Design the housing that nods at the end of a welding robot's forearm and holds the last motor.

Datum: the bend axis is y; x points forward. The twist axis lies parallel to x, 30 mm above.
- The forearm's cheeks stand at y = ±35. They end about 46 mm in front of the bend axis, where the right one has a notch for the joint's zero. Behind the axis the gap between them closes on a slope, from about 100 mm back at the top to 68 mm at the bottom. The housing nods from 110° up to 130° down.
- Right side: a reducer, 62 mm across, reaches in to y = -19. Its 38 mm output ends at y = -15, with six M5 threads on a 27 mm circle.
- Left side: a 25 x 37 x 7 bearing and a 28 x 37 x 4 seal, 1 mm apart, run on a fixed hollow pivot that ends at y = 21. Wires enter through it.
- On the bend axis, a wire spool is held by one M4 and a 3 mm peg 6.5 mm off centre.
- Front: a collar seats at x = 126 with a 59 mm spigot, 4 mm long, and four M4 on a 75 mm circle, at 45°. Its 40 mm square motor reaches back to x = 32.

The bend drive peaks at 44 N m. 300 a year.

Two axes at right angles, a motor room and a way for wires make a hollow, rounded form, so it is sand cast in A356 on one core and milled from three sides. The hub is 78 mm across and 66 mm wide, which leaves 2 mm to each cheek.

The torque enters through a 7 mm web between reducer and bearing. Six M5 hold it by friction: 6 x 6.35 kN x 0.15 x 13.5 mm = 77 N m against 44. They go in from the left, down the empty bearing seat, before the bearing is fitted. Each head has a 9 mm way, which reaches 18 mm from the axis and nicks the bearing's shoulder by only 0.5 mm.

The 55 mm round motor room clears the square motor's rounded corners, and an opening joins it to the hub for the wires. As drawn, the room's back edge comes within 0.8 mm of the milled room round the reducer, and a core that sits 1 mm off would open it to dust. Before the part is made, the chamfer on that edge must grow from 3 to 8 mm, which leaves almost 4 mm of metal and still clears the motor's slimmer encoder. A 38 mm seat, 3 mm deep, centres the body on the reducer, and a 59 mm seat centres the collar. A notch marks the joint's zero.

The model, in CadQuery:

```python
"""Wrist body."""

import math
import cadquery as cq

FOREARM = 490
WRIST_RISE = 30
STOCK, DRAFT, LEAD_IN = 3, 1.5, 0.5  # machining stock and draft of the castings; chamfer at seats and spigots
PRESS = 0.02  # a bearing's interference
PITCH = {4: 0.7}
CLEAR = {5: 5.5}
DRILL_POINT = 140
MARK_W = 3.5

# the bend joint's strain-wave unit; heights count from the input side
J5_FLANGE, J5_BODY_D, J5_OUTPUT_D, J5_LENGTH = 8, 62, 38, 36
J5_OUTPUT_SCREWS = (27, 6, 5)  # pitch circle, count, size
PILOT_HIGH = 3
PIVOT_BEARING = (25, 37, 7)
FORK_ENDS = ((358, 52), (FOREARM, 45))
J5_SEAT_Y = -43
PIVOT_SEAL, SEAL_GAP = (28, 37, 4), 1  # the gap lies between a seal and its bearing
SPOOL_PEG = (3, 4)
SPOOL_PEG_AT = [(-6.5, 0)]
WRIST_ROWS = [(-18, -20, 28, -28, 28, 3, 0), (8, -28, 56, -31, 31, 3, 0), (34, -22, 69, -32, 32, 3, 0), (70, -12, 72, -33, 33, 2.6, 0),
              (100, -12, 73, -39, 39, 2.2, 0), (129, -13, 73, -43, 43, 2, 0)]
WRIST_HUB_D, WRIST_HALF, WRIST_FACE, WRIST_ROOM_D = 78, 33, 126, 55
J5_HEAD_ROOM = 9  # the way of each screw's head to the bend reducer's output; it only nicks the pivot bearing's shoulder
COLLAR_D = 86
COLLAR_SPIGOT = (59, 4)
COLLAR_SCREWS = (75, 4, 4, 45)  # pitch circle, count, size, start


def section(x, y0, y1, z0, z1, n, mid, slope):
    """The outline across X at x: y0 to y1 high, z0 to z1 wide, with y up and z towards -Y. n: 2 an ellipse, 3 full. Both halves lean in from mid by slope, the draft."""
    y, half, edges = (y0 + y1) / 2, (y1 - y0) / 2, []
    for high in (z1 - mid, z0 - mid):
        lean = min(slope * abs(high), 0.6 * half)
        turns = [k * math.pi / 400 for k in range(401)]
        rise = [abs(math.sin(t)) ** (2 / n) if 0 < k < 400 else 0 for k, t in enumerate(turns)]
        fine = [cq.Vector(x, -(mid + high * r), y + (half - lean * r) * math.copysign(abs(math.cos(t)) ** (2 / n), math.cos(t)))
                for t, r in zip(turns, rise)]
        run = [0]
        for a, b in zip(fine, fine[1:]):
            run.append(run[-1] + (b - a).Length)
        points, i = [fine[0]], 0
        for k in range(1, 12):
            s = run[-1] * k / 12
            while run[i + 1] <= s:
                i += 1
            points.append(fine[i] + (fine[i + 1] - fine[i]) * ((s - run[i]) / (run[i + 1] - run[i])))
        points.append(fine[-1])
        ways = [cq.Vector(0, -way * high, -lean).normalized() * (run[-1] / 12) for way in (1, -1)]
        edges.append(cq.Edge.makeSpline(points, tangents=ways, parameters=list(range(13)), scale=False))
    return cq.Wire.assembleEdges(edges)


def even(rows):
    """Rows at even steps, on curves that pass through the given ones and never overshoot them: a loft through uneven sections bulges."""
    steps = [math.hypot(b[0] - a[0], max(abs(v - u) for u, v in zip(a[1:5], b[1:5]))) for a, b in zip(rows, rows[1:])]
    rates = [[(v - u) / h for u, v in zip(a, b)] for a, b, h in zip(rows, rows[1:], steps)]
    slopes = [rates[0], *([2 * p * q / (p + q) if p * q > 0 else 0 for p, q in zip(a, b)] for a, b in zip(rates, rates[1:])), rates[-1]]
    out, count = [], min(max(round(sum(steps) / 15), 20), 40)
    for i in range(count):
        s, k = i * sum(steps) / (count - 1), 0
        while k < len(steps) - 1 and s > steps[k]:
            s, k = s - steps[k], k + 1
        t, h = s / steps[k], steps[k]
        out.append([(1 + 2 * t) * (1 - t) ** 2 * a + t * (1 - t) ** 2 * h * p + t * t * (3 - 2 * t) * b + t * t * (t - 1) * h * q
                    for a, b, p, q in zip(rows[k], rows[k + 1], slopes[k], slopes[k + 1])])
    return out


def body(rows):
    """A smooth solid along X through rows (x, y0, y1, z0, z1, n, mid)."""
    rows = even(rows)
    near = [(rows[max(k - 1, 0)], rows[min(k + 1, len(rows) - 1)]) for k in range(len(rows))]
    steep = [min(math.hypot(1, max(abs(b[1] - a[1]), abs(b[2] - a[2])) / (b[0] - a[0])), 4) for a, b in near]
    return cq.Solid.makeLoft([section(*r, math.tan(math.radians(DRAFT)) * s) for r, s in zip(rows, steep)])


def drafted(d, length):
    return d - 2 * abs(length) * math.tan(math.radians(DRAFT))


def about_pivot(profile):
    """Revolves a closed profile of (diameter, y) about the pivot's axis."""
    return cq.Workplane("XY").polyline([(d / 2, y) for d, y in profile]).close().revolve(360, (0, 0), (0, 1))


def about_twist(profile):
    """Revolves a closed profile of (diameter, x) about the twist axis."""
    return (
        cq.Workplane("XY", origin=(0, 0, WRIST_RISE))
        .polyline([(x, d / 2) for d, x in profile]).close()
        .revolve(360, (0, 0), (1, 0))
    )


def across(y):
    """The plane across the pivot at y, seen from -Y."""
    return cq.Workplane("XZ", origin=(0, y, 0))


PIVOT_SEAT = PIVOT_SEAL[2] + SEAL_GAP + PIVOT_BEARING[2]
J5_Y = J5_SEAT_Y - J5_FLANGE
J5_FACE, J5_GRIP = J5_Y + J5_LENGTH, 7
SCREW_ROOM_DEEP = WRIST_HALF - PIVOT_SEAT - J5_FACE - J5_GRIP

# casting
hub_end = WRIST_HALF + 2
hub_end_d = drafted(WRIST_HUB_D, hub_end)
skin = (
    cq.Workplane(obj=body(WRIST_ROWS))
    .union(about_pivot([(0, -hub_end), (hub_end_d, -hub_end), (WRIST_HUB_D, 0), (hub_end_d, hub_end), (0, hub_end)]))
    .union(about_twist([(0, WRIST_FACE + 0.5), (COLLAR_D - 4, WRIST_FACE + 0.5), (COLLAR_D + 5, WRIST_FACE + STOCK), (0, WRIST_FACE + STOCK + 4)]))
)

# The motor's room and the way of its leads to the pivot.
core_y = J5_FACE + J5_GRIP + 2
core = (
    cq.Workplane("YZ", origin=(30, 0, WRIST_RISE))
    .circle(WRIST_ROOM_D / 2).extrude(WRIST_FACE + 5)
    .faces("<X").chamfer(3)
)
lead_way = (
    across(core_y)
    .polyline([(-5, -10), (-5, 12), (34, 25), (66, 10), (62, -4), (30, -10)]).close()
    .extrude(-20)
    .edges("|Y").fillet(3)
)
core = core.union(lead_way).union(
    about_pivot([(0, core_y), (31, core_y), (28, WRIST_HALF + 25), (0, WRIST_HALF + 25)])
)
wrist = skin.cut(core)

# hub face, bearing seat and screw room
bearing_d = PIVOT_BEARING[1] - PRESS
shoulder = WRIST_HALF - PIVOT_SEAT
wrist = wrist.cut(about_pivot([
    (0, shoulder - SCREW_ROOM_DEEP), (PIVOT_BEARING[1] - 2, shoulder - SCREW_ROOM_DEEP), (PIVOT_BEARING[1] - 2, shoulder),
    (bearing_d, shoulder), (bearing_d, WRIST_HALF - LEAD_IN), (bearing_d + 2 * LEAD_IN, WRIST_HALF),
    (WRIST_HUB_D + 2, WRIST_HALF), (WRIST_HUB_D + 2, hub_end), (0, hub_end),
]))

# hub face, reducer room and reducer seat
pilot = J5_FACE - PILOT_HIGH
wrist = wrist.cut(about_pivot([
    (0, -hub_end), (WRIST_HUB_D + 2, -hub_end), (WRIST_HUB_D + 2, -WRIST_HALF),
    (J5_BODY_D + 2, -WRIST_HALF), (J5_BODY_D + 2, pilot),
    (J5_OUTPUT_D + 2 * LEAD_IN, pilot), (J5_OUTPUT_D, pilot + LEAD_IN), (J5_OUTPUT_D, J5_FACE), (0, J5_FACE),
]))

# reducer screws
pcd, count, size = J5_OUTPUT_SCREWS
wrist = wrist.cut(
    across(J5_FACE).polarArray(pcd / 2, 0, 360, count).circle(CLEAR[size] / 2).extrude(-(J5_GRIP + 0.5))
).cut(
    across(J5_FACE + J5_GRIP).polarArray(pcd / 2, 0, 360, count).circle(J5_HEAD_ROOM / 2).extrude(-SCREW_ROOM_DEEP)
)

# spool screw and spool peg
wrist = wrist.cut(
    across(J5_FACE).circle(4 / 2).extrude(-(J5_GRIP + 1))
).cut(
    across(J5_FACE).pushPoints(SPOOL_PEG_AT).circle((SPOOL_PEG[0] + 0.3) / 2).extrude(-(J5_GRIP + 1))
)

# zero mark: a notch that points at the joint's axis
wrist = wrist.cut(
    across(-26)
    .center(FORK_ENDS[1][1] + 5, 0).rect(10, MARK_W)
    .extrude(5)
    .edges("|Y").fillet(MARK_W / 2 - 0.05)
)

# collar face and collar seat
seat_d, seat_x = COLLAR_SPIGOT[0], WRIST_FACE - COLLAR_SPIGOT[1] - 1
wrist = wrist.cut(about_twist([
    (0, seat_x), (seat_d, seat_x), (seat_d, WRIST_FACE - LEAD_IN), (seat_d + 2 * LEAD_IN, WRIST_FACE),
    (COLLAR_D + 8, WRIST_FACE), (COLLAR_D + 8, WRIST_FACE + 6), (0, WRIST_FACE + 6),
]))

# collar screws
pcd, count, size, start = COLLAR_SCREWS
drill_d = size - PITCH[size]
thread = 2 * size + 2
depth = thread + 3 * PITCH[size]
point = drill_d / 2 / math.tan(math.radians(DRILL_POINT / 2))
tapped = (
    cq.Workplane("XZ")
    .polyline([(0, 0), (size / 2, 0), (size / 2, -thread), (drill_d / 2, -thread), (drill_d / 2, -depth), (0, -depth - point)]).close()
    .revolve(360, (0, 0), (0, 1))
    .val()
)
wrist = wrist.cut(
    cq.Workplane("YZ", origin=(WRIST_FACE, 0, WRIST_RISE))
    .polarArray(pcd / 2, start, 360, count)
    .eachpoint(lambda loc: tapped.moved(loc), useLocalCoordinates=True)
)

result = wrist
```
